We need the cover plate for the control side of a small table unit used at home. It lies in a recess of 98 x 65 mm with R16.5 corners, 1.4 mm deep, and must not stand above the rim. Take the recess's centre as datum. A lit seven-bar digit, 27.4 x 48.4 mm over its bars, shines up through windows in the recess's floor at x = -1 mm. It should vanish when it is off. Three touch-sensing springs, 7 mm in diameter, press on the plate's underside at x = -36.5 mm and y = -17, 0 and 17 mm, through 8 mm holes in the floor. They are the unit's keys, and the middle one stops it; users must see where each lies and which is the stop. Users may push with 20 N anywhere, and wipe it with a damp cloth. We build 30,000 a year.

The plate has to pass light, hide what is dark, and let a finger be sensed through it. Smoked acrylic does all three, and as an insulator it doesn't screen the springs.

It is 1 mm thick, so the finger stays close to the springs and the plate lies 0.4 mm below the rim, where its edge is protected. The recess's floor carries it except over the openings. A 20 N push spread over an 8 mm hole, where the keys' marks leave 0.9 mm, gives about 10 MPa, far below what acrylic bears.

The outline is 97.6 x 64.6 mm with R16.3 corners, which leaves 0.2 mm all round in the recess. There are no holes, so a damp cloth finds no way in at the keys. A flat outline like this is laser-cut from sheet without a tool, and is held by adhesive film on the floor.

The smoked plate hides the springs, so without marks users couldn't see where the three keys lie, and the middle one is the unit's stop key. A mark 8 mm across therefore lies on top over each spring, at x = -36.5 mm and y = -17, 0 and 17 mm: a full square for the stop, and a ring with a 1 mm line for each of the other two. The laser engraves them 0.1 mm deep as it cuts the outline, and they show matt against the gloss round them. The outline also fits the recess turned end for end, so the plate must be laid with its marks over the 8 mm holes.

The part in build123d (millimetres):

```python
"""Face."""

from build123d import *

UNIT_L = 105
UNIT_W = 72
UNIT_R = 20
RIM_W = 3.5
FACE_T = 1
FACE_GAP = 0.2
KEYS = [(-36.5, y) for y in (-17, 0, 17)]  # the touch springs under it; the middle one is the stop
MARK_W, MARK_LINE, MARK_DEPTH = 8, 1, 0.1


def outline(corners):
    """A face through corners (x, y) or (x, y, radius), anticlockwise."""
    with BuildSketch(mode=Mode.PRIVATE) as sketch:
        Polygon(*[c[:2] for c in corners], align=None)
        for x, y, radius in (c for c in corners if len(c) == 3):
            fillet(sketch.vertices().sort_by_distance((x, y, 0))[0], radius)
    return sketch.sketch.face()


def plan(inset):
    """The unit's outline, so far inside its rim."""
    return outline([(x * (UNIT_L / 2 - inset), y * (UNIT_W / 2 - inset), UNIT_R - inset) for x, y in ((-1, -1), (1, -1), (1, 1), (-1, 1))])


with BuildPart() as part:
    extrude(plan(RIM_W + FACE_GAP), FACE_T)
    with BuildSketch(Plane.XY.offset(FACE_T)):  # the keys' engraved marks: a square for the stop, and a ring for each of the others
        with Locations(KEYS[1]):
            Rectangle(MARK_W, MARK_W)
        with Locations(KEYS[0], KEYS[2]):
            Circle(MARK_W / 2)
            Circle(MARK_W / 2 - MARK_LINE, mode=Mode.SUBTRACT)
    extrude(amount=-MARK_DEPTH, mode=Mode.SUBTRACT)

result = part.part
```
